On top of a robot's turning shoulder is a round opening, 94 mm across, where the cable bundle comes up the base axis and turns sideways. It needs a lid that keeps dust out and can be removed for service. Quantity: 2,000 a year.

Measure from the flat seat round the opening, with the base axis as centre. The seat lies in a recess of 60.7 mm radius, whose edge is 5 mm above the seat. On the right the recess is cut off by the flat back of another casting, 53 mm from the axis. A gasket 0.8 mm thick when squeezed lies on the seat. The arm's barrel passes 46 mm above the seat, so the lid has to come out from under it. On the left the shoulder's own cheek rises 60 mm from the axis, with a rounded foot that reaches 19 mm above the seat, and a stop buffer stands behind, so the only way out is forward. The cables carry 200 V and flex, so a metal lid must be earthed. Let the bundle bulge a little above the seat. The castings around it are painted white.

The lid is thin, has a curved top and is needed 2,000 times a year, so it is die-cast in A380 with 2.5 mm walls. Only the screw holes are drilled, and the lid is painted to match the castings.

Its rim has a radius of 60 mm, 0.7 less than the recess. One side is cut flat 52.5 mm from the axis, half a millimetre clear of the neighbouring casting. The edge rises level with the recess, and from there the top is a shallow dome, 18 mm above the seat. That gives the cables about 15 mm inside at the middle, and leaves 28 mm under the barrel to lift the lid and slide it out. It is lifted about 19 mm, over the foot of the cheek, and slid forward. The cheek and the flat back are 113 mm apart and the lid is 112.5 mm wide, so it has only half a millimetre to spare; tipped 5 degrees, with its right edge up, it has 1 mm.

Three M3 screws at 53 mm radius go down into the land round the opening. Each sits in a walled well with 3 mm of metal under its head, so the inside stays closed. A serrated washer under one head bites through the paint and earths the lid.

The part in CadQuery (millimetres):

```python
"""Swing lid. x points forward, y to the left and z up along the base axis, from the robot's foot; the seat round the opening is at z = 276."""

import math
import cadquery as cq

COVER_WALL, LUG_T = 2.5, 3  # LUG_T: cover metal under a screw head
GASKET_T = 0.8
CLEAR = {2.5: 2.9, 3: 3.4, 4: 4.5, 5: 5.5, 6: 6.6, 8: 9, 10: 11, 12: 13.5}  # ISO 273 medium
HEAD_D = {2.5: 4.5, 3: 5.5, 4: 7, 5: 8.5, 6: 10, 8: 13, 10: 16}  # ISO 4762


def polar(r, angle, centre=(0, 0)):
    return centre[0] + r * math.cos(math.radians(angle)), centre[1] + r * math.sin(math.radians(angle))


DOME_Z = 281
LID_R = 60
LID_Z, LID_TOP, LID_SCREWS = 276, 294, [polar(53, a) for a in (0, 130, -130)]
SWING_SPLIT = -53


def notches(screws, width, start, end, draft=2):
    """Round recesses for screw heads that widen from their seat."""
    height = end - start
    notch = cq.Solid.makeCone(width / 2, width / 2 + height * math.tan(math.radians(draft)), height)
    return cq.Workplane("XY", origin=(0, 0, start)).pushPoints(screws).eachpoint(lambda loc: notch.moved(loc))


def lid_body(inset, start):
    r, edge, top = LID_R - inset - 0.4, DOME_Z - inset * 0.6, LID_TOP - inset
    # the dome's arc is level at the axis
    rise = top - edge
    dome_r = (r**2 + rise**2) / (2 * rise)
    half = math.atan2(rise, r)
    body = (
        cq.Workplane("XZ")
        .moveTo(0, top)
        .lineTo(0, start)
        .lineTo(LID_R - inset, start)
        .lineTo(r, edge)
        .threePointArc((dome_r * math.sin(half), top - dome_r * (1 - math.cos(half))), (0, top))
        .close()
        .revolve(360, (0, 0), (0, 1))
    )
    split = (
        cq.Workplane("XY", origin=(0, SWING_SPLIT + 100.5 + inset, start - 1))
        .rect(200, 200)
        .extrude(LID_TOP + 1 - (start - 1), taper=3)
    )
    return body.intersect(split)


def make_swing_lid(screw=3):
    """A cover: its skin less its room, with a walled notch for each screw."""
    rim = LID_Z + GASKET_T
    width = HEAD_D[screw] + 1.5
    hollow = lid_body(COVER_WALL, rim - 1).cut(notches(LID_SCREWS, width + 2 * COVER_WALL, rim - 2, LID_TOP + 3))
    screw_holes = (
        cq.Workplane("XY", origin=(0, 0, rim - 1))
        .pushPoints(LID_SCREWS)
        .circle(CLEAR[screw] / 2)
        .extrude(LUG_T + 1)
    )
    return (
        lid_body(0, rim)
        .cut(hollow)
        .cut(notches(LID_SCREWS, width, rim + LUG_T, LID_TOP + 3))
        .cut(screw_holes)
    )


result = make_swing_lid()
```
